- One of two identical end pieces that gather the flux of three bar magnets for a magnetic roller.
- Datum: roller axis, and the face the magnets stand on. A Ø14 spindle turns on the axis and must not touch.
- Magnets: 66 long, 44 wide, 6 thick, standing on end. Two have their outer faces 22 mm to left and right and are centred 14 mm behind the axis; the third has its outer face 17 mm in front. They must not slide inwards onto the spindle.
- A retaining strip outside each magnet has two M3 screws, 22 mm apart and 7 mm from the datum face.
- An upright 38 mm behind the axis holds the part by two M4 screws, 26 mm apart and 4 mm from the datum face.
- Useful flux: about 0.09 mWb (estimate).
- Ten a year.

The part must carry flux and keep strong magnets off a turning shaft. Mild steel S235 does the first. At the spindle hole the section is (44 − 15) × 14 = 406 mm², so the useful flux is only 0.22 T, far from saturation.

For the second, the magnet face has a raised middle 1.5 mm high, set in 6.1 mm from every edge. The 6 mm magnets stand in the rebate around it and can't be pushed inwards. Without it, the front magnet would have only 4 mm to travel to the shaft.

The block is milled, 55 × 44 × 14 mm without the raised middle, so its sides lie flush with the magnets and the strips sit flat. A 15 mm hole leaves 0.5 mm round the spindle: small, because air costs flux, but enough to run free. The M3 and M4 holes are blind and tapped from the sides.

The part in CadQuery (millimetres):

```python
"""Lower pole."""

import cadquery as cq

FRAME_T = 12
FRAME_X = -50
POLE_X = (FRAME_X + FRAME_T, 17)
POLE_HALF = 22
POLE_T = 14
POLE_SCREW_Y, POLE_GAP = 13, 0.5
MAGNET_W = 44
MAGNET_T = 6
REBATE_W, REBATE_H = MAGNET_T + 0.1, 1.5                                    # round each pole; it backs the magnets behind their strips
STRIP_PITCH = 22
SIDE_MAGNET_X = POLE_X[0] + 2 + MAGNET_W / 2
SPINDLE_D = 14
X = cq.Vector(1, 0, 0)
Y = cq.Vector(0, 1, 0)
Z = cq.Vector(0, 0, 1)
PITCH = {3: 0.5, 4: 0.7}
TAP_DRILL = {3: 2.5, 4: 3.3}


def tapped(at, along, m, depth):
    """The cutter of a threaded hole. It is drilled three pitches deeper than its thread."""
    d = TAP_DRILL[m]
    drilled = depth + 3 * PITCH[m]
    return (
        cq.Workplane(cq.Plane(origin=at, xDir=Z, normal=Z.cross(along)))
        .polyline([(0, 0), (m / 2, 0), (m / 2, depth), (d / 2, depth), (d / 2, drilled), (0, drilled + 0.3 * d)])
        .close()
        .revolve(360, (0, 0), (0, 1))
    )


def pole_block(z, height, inset=0):
    return (
        cq.Workplane("XY", origin=(sum(POLE_X) / 2, 0, z))
        .rect(POLE_X[1] - POLE_X[0] - 2 * inset, 2 * (POLE_HALF - inset))
        .extrude(height)
        .edges("|Z")
        .fillet(0.5)
    )


p = (
    pole_block(-POLE_T, POLE_T)
    .union(pole_block(0, REBATE_H, REBATE_W))
    .faces(">Z")
    .workplane(origin=(0, 0, 0))
    .hole(SPINDLE_D + 2 * POLE_GAP)
)

for side in (-1, 1):
    p = p.cut(tapped((POLE_X[0], side * POLE_SCREW_Y, 3 - POLE_T / 2), X, 4, 6))
    # the screws of the magnet strips
    strip = side * STRIP_PITCH / 2
    p = p.cut(tapped((SIDE_MAGNET_X + strip, -POLE_HALF, -POLE_T / 2), Y, 3, 5.5))
    p = p.cut(tapped((POLE_X[1], strip, -POLE_T / 2), -X, 3, 5.5))
    p = p.cut(tapped((SIDE_MAGNET_X + strip, POLE_HALF, -POLE_T / 2), -Y, 3, 5.5))

result = p
```
